- Needed: 1,200 a year, for the arms of a spraying drone.
- Job: carry a motor's speed controller on top of the arm, without screws into the arm.
- Datum: axis of the arm's tube, x along it from the middle of the controller's cable opening, z up.
- The tube is carbon fibre, 50 mm across. Its end is free during assembly.
- The controller's 3 mm floor plate lies level at z 35. Its M4 screws stand at x -34, y 17 and at x 34, y -17, and are put in from above.
- Tube and floor plate each have a 40 x 22 mm opening at x 0, long side along x, for the cables. A plastic bush of that size, pressed in from above, lines the way from the floor plate down to z 23.
- The controller weighs about 0.6 kg; allow 2 g and constant vibration.
- Rain, fertiliser, daily hosing.

A clamp with a flat top has the same section all along, and 1,200 pieces use about 106 m of it a year. So I extrude it in 6061, saw it to 88 mm, bore it for the tube and mill the openings; anodising protects it.

The bore is 50.1 mm and the clamp ring 2.45 mm thick. Extrusion holds such a bore only to a few tenths of a millimetre, too coarse for 0.1 mm of play, so it is extruded at 49 mm and bored out before the slit is cut. A 2 mm slit underneath is closed by two M3 screws at x ±28, so the saddle slides on from the tube's end and grips without a hole in the carbon. The load is only about 12 N, so small screws suffice.

The top is 5 mm thick over two hollow corners, which save metal and still leave 5 mm of M4 thread for the floor screws. The length puts 8 mm of metal beyond each of their holes. A 40 x 22 mm slot continues the cable opening. It cuts into the hollow corners, whose ends are open to the hose, so the bush has to line it. Windows of 22 x 36 mm through both sides take out more metal between the clamp screws.

The part in CadQuery (millimetres):

```python
"""Saddle."""

import math

import cadquery as cq

CLEAR = {3: 3.4, 4: 4.5, 5: 5.5, 6: 6.6}  # ISO 273 clearance holes
SIDES = (1, -1)
TUBE_D = 50
CLAMP_D = 55
CLAMP_BORE = TUBE_D + 0.1
SLIT = 2
SADDLE_L = 88
SADDLE_TOP = 35
SADDLE_ROOF = 5
SADDLE_LUG = (26, -36)
SADDLE_WINDOW, SADDLE_WINDOW_Z = (22, 36, 5), -6
SADDLE_SCREWS_X, SADDLE_SCREW_Z, SADDLE_SINK = (-28, 28), -31.5, 3
FLOOR_SCREWS = [(-34, 17), (34, -17)]
WIRE_SLOT = (40, 22)


def saddle_body():
    r, lug = CLAMP_D / 2, SADDLE_LUG[0] / 2
    angle = math.acos(lug / r)  # where the round meets the lug
    mid_y, mid_z = r * math.cos(angle / 2), -r * math.sin(angle / 2)
    lug_z = -r * math.sin(angle)
    body = (
        cq.Workplane("YZ")
        .moveTo(-r, 0)
        .lineTo(-r, SADDLE_TOP)
        .lineTo(r, SADDLE_TOP)
        .lineTo(r, 0)
        .threePointArc((mid_y, mid_z), (lug, lug_z))
        .lineTo(lug, SADDLE_LUG[1])
        .lineTo(-lug, SADDLE_LUG[1])
        .lineTo(-lug, lug_z)
        .threePointArc((-mid_y, mid_z), (-r, 0))
        .close()
        .extrude(SADDLE_L / 2, both=True)
    )
    height = SADDLE_TOP - SADDLE_ROOF
    pockets = (
        cq.Workplane("YZ")
        .pushPoints([(s * 16.5, height / 2) for s in SIDES])
        .rect(18, height)
        .extrude(SADDLE_L / 2, both=True)
        .edges("|X")
        .fillet(1)
    )
    clamp = cq.Workplane("YZ").circle(r).extrude(SADDLE_L, both=True)
    bore = cq.Workplane("YZ").circle(CLAMP_BORE / 2).extrude(SADDLE_L, both=True)
    return body.cut(pockets.cut(clamp)).cut(bore)


slit = cq.Workplane("XY").box(SADDLE_L, SLIT, -SADDLE_LUG[1]).translate((0, 0, SADDLE_LUG[1] / 2))
window = (
    cq.Workplane("XY")
    .box(SADDLE_WINDOW[0], 2 * CLAMP_D, SADDLE_WINDOW[1])
    .edges("|Y")
    .fillet(SADDLE_WINDOW[2])
    .translate((0, 0, SADDLE_WINDOW_Z))
)
wire_slot = cq.Workplane("XY").slot2D(*WIRE_SLOT).extrude(SADDLE_TOP)

saddle = saddle_body().cut(slit).cut(window).cut(wire_slot)

# Screws across a slit: counterbored and clear on one side, tapped on the other.
clamp_screws = [(x, SADDLE_SCREW_Z) for x in SADDLE_SCREWS_X]
lug_side = cq.Workplane("XZ", origin=(0, -SADDLE_LUG[0] / 2, 0))
saddle = (
    saddle.copyWorkplane(lug_side)
    .pushPoints(clamp_screws)
    .hole(3, SADDLE_LUG[0])
    .copyWorkplane(lug_side)
    .pushPoints(clamp_screws)
    .cboreHole(CLEAR[3], 2 * 3, SADDLE_SINK, SADDLE_LUG[0] / 2)
)

saddle = (
    saddle.copyWorkplane(cq.Workplane("XY", origin=(0, 0, SADDLE_TOP)))
    .pushPoints(FLOOR_SCREWS)
    .hole(4, SADDLE_ROOF)
)

result = saddle
```
